Two of these hold a 15 mm steel tube down in the plastic cradles of an instrument housing, and come off whenever the tube is renewed. From the tube's axis, the seats for the part lie 3 mm toward the cradle, with a pilot hole for a 2.2 mm tapping screw 12 mm to either side; along the tube, its full diameter ends 4.5 mm beyond the cradle's middle. A 50 N knock on the housing, 87 mm above the lower cradle with the two 25 mm apart, pulls on the upper one with 174 N. The tube must not rattle between 10 and 50 °C, and 10,000 parts are needed a year.

A strap does this with one piece of strip: 304 stainless, 0.8 mm thick and 8 mm wide, pierced, blanked and formed. At 8 mm it stays on the tube's full diameter with 0.5 mm to spare.

The bow has an inside radius of 7.55 mm, so it drops over the tube. It is 0.1 mm too shallow, so the feet stand off their seats until the screws draw them down. That spring takes up the tolerances and stops any rattle.

The feet reach 14.5 mm from the axis. The 2.5 mm holes start 1.6 mm, two thicknesses, beyond the bends, so forming doesn't pull them oval.

Each leg takes 87 N, only 87 / (8 × 0.8) = 14 MPa in tension. The foot is the weak place: 87 N on about 2 mm from the screw head's edge gives some 200 MPa, the yield of soft 304. A hard knock may leave a slight set, so this needs a test.

CAD program (CadQuery, mm):

```python
"""Saddle. A strap over the tube. It is a little too shallow, so its screws draw it tight."""

import cadquery as cq

NECK_D = 15
SADDLE_T, SADDLE_W, SADDLE_L, SADDLE_R, SADDLE_FOOT, SADDLE_NIP = 0.8, 8, 29, NECK_D / 2 + 0.05, 3, 0.1
SADDLE_Y = SADDLE_R - NECK_D / 2 + SADDLE_NIP  # the centre of its bow
SCREW_HOLE = 2.5
SCREW_X = 12

outer = SADDLE_R + SADDLE_T
bend_x, bend_y = SADDLE_R + 2 * SADDLE_T, SADDLE_FOOT - 2 * SADDLE_T  # where the bends meet the feet and the legs
under = SADDLE_FOOT - SADDLE_T

result = (
    cq.Workplane("XY")
    .moveTo(-SADDLE_L / 2, SADDLE_FOOT)
    .lineTo(-bend_x, SADDLE_FOOT)
    .tangentArcPoint((-SADDLE_R, bend_y), relative=False)
    .lineTo(-SADDLE_R, SADDLE_Y)
    .threePointArc((0, SADDLE_Y - SADDLE_R), (SADDLE_R, SADDLE_Y))
    .lineTo(SADDLE_R, bend_y)
    .tangentArcPoint((bend_x, SADDLE_FOOT), relative=False)
    .lineTo(SADDLE_L / 2, SADDLE_FOOT)
    .lineTo(SADDLE_L / 2, under)
    .lineTo(bend_x, under)
    .tangentArcPoint((outer, bend_y), relative=False)
    .lineTo(outer, SADDLE_Y)
    .threePointArc((0, SADDLE_Y - outer), (-outer, SADDLE_Y))
    .lineTo(-outer, bend_y)
    .tangentArcPoint((-bend_x, under), relative=False)
    .lineTo(-SADDLE_L / 2, under)
    .close()
    .extrude(SADDLE_W / 2, both=True)
    .edges("|Y and (<X or >X)")
    .fillet(SADDLE_T)
    .copyWorkplane(cq.Workplane("ZX", origin=(0, SADDLE_FOOT, 0)))
    .pushPoints([(0, -SCREW_X), (0, SCREW_X)])
    .hole(SCREW_HOLE)
)
```
